The plastic cap over a servo motor's encoder must keep water out of its joint with the metal bracket, to IP67.
- Bracket: a flat land, 50 mm round, with four rounded ears forming a 42 mm square (3.5 mm corners) and a pad 23.8 mm wide reaching 29 mm from the axis on one side; a round seat 39.8 mm across rises 2 mm in the middle
- Cap: a wall 2 mm wide, standing 1.0 mm off the land on four feet; on the diagonals the wall runs from 20 to 22 mm from the axis
- Feet: 3.1 mm radius round M2.5 screws at (±17.5, ±17.5) mm, beginning 23.95 mm from the axis
- The plastic cap can't take a high clamping force
- Up to 110 °C; 20,000 a year

A plastic cap on four small screws calls for a seal that closes under little force. Closed-cell silicone foam does, and it stands the heat. At 1.5 mm thick in a 1.0 mm gap it is squeezed by a third, and the cap's feet set that, not the screws' torque.

The outline follows the bracket's land. The 40 mm hole fits round the raised seat with 0.1 mm a side, so the gasket places itself.

At each diagonal a window 6.8 mm wide opens outward from 23.2 mm, which clears the foot. The foam that remains there, from 20 to 23.2 mm, covers the cap's wall and passes inside the screw, so the screws stay outside the sealed room and need no seals.

It is a flat shape in soft sheet, so a steel-rule die cuts it in one stroke for a small tool cost.

The part in build123d (millimetres):

```python
"""Cap gasket."""

import math
from build123d import *

GASKET_T = 1.5
FOOT_R = 3.1
FOOT_PLAY = 0.3
CAP_D = 50
CAP_SCREW_XY = 17.5
CAP_SCREW_R = CAP_SCREW_XY * math.sqrt(2)
CAP_EAR_R = 3.5
CAP_SCREW = (2.5, 8)
PAD_X = 29
PAD_W = 23.8


def cap_footprint():
    """What the cap covers: its round, its four ears and the pad on one side."""
    with BuildSketch() as outline:
        Circle(CAP_D / 2)
        RectangleRounded(2 * (CAP_SCREW_XY + CAP_EAR_R), 2 * (CAP_SCREW_XY + CAP_EAR_R), CAP_EAR_R)
        RectangleRounded(PAD_X, PAD_W, 1.5, align=(Align.MIN, Align.CENTER))
    return outline.sketch


with BuildPart() as gasket:
    with BuildSketch():
        add(cap_footprint())
        Circle(CAP_D / 2 - 5, mode=Mode.SUBTRACT)
        with PolarLocations(CAP_SCREW_R - CAP_SCREW[0] / 2 - FOOT_PLAY, 4, 45):
            RectangleRounded(3 * FOOT_R, 2 * (FOOT_R + FOOT_PLAY), 1, align=(Align.MIN, Align.CENTER), mode=Mode.SUBTRACT)
    extrude(amount=GASKET_T)

result = gasket.part
```
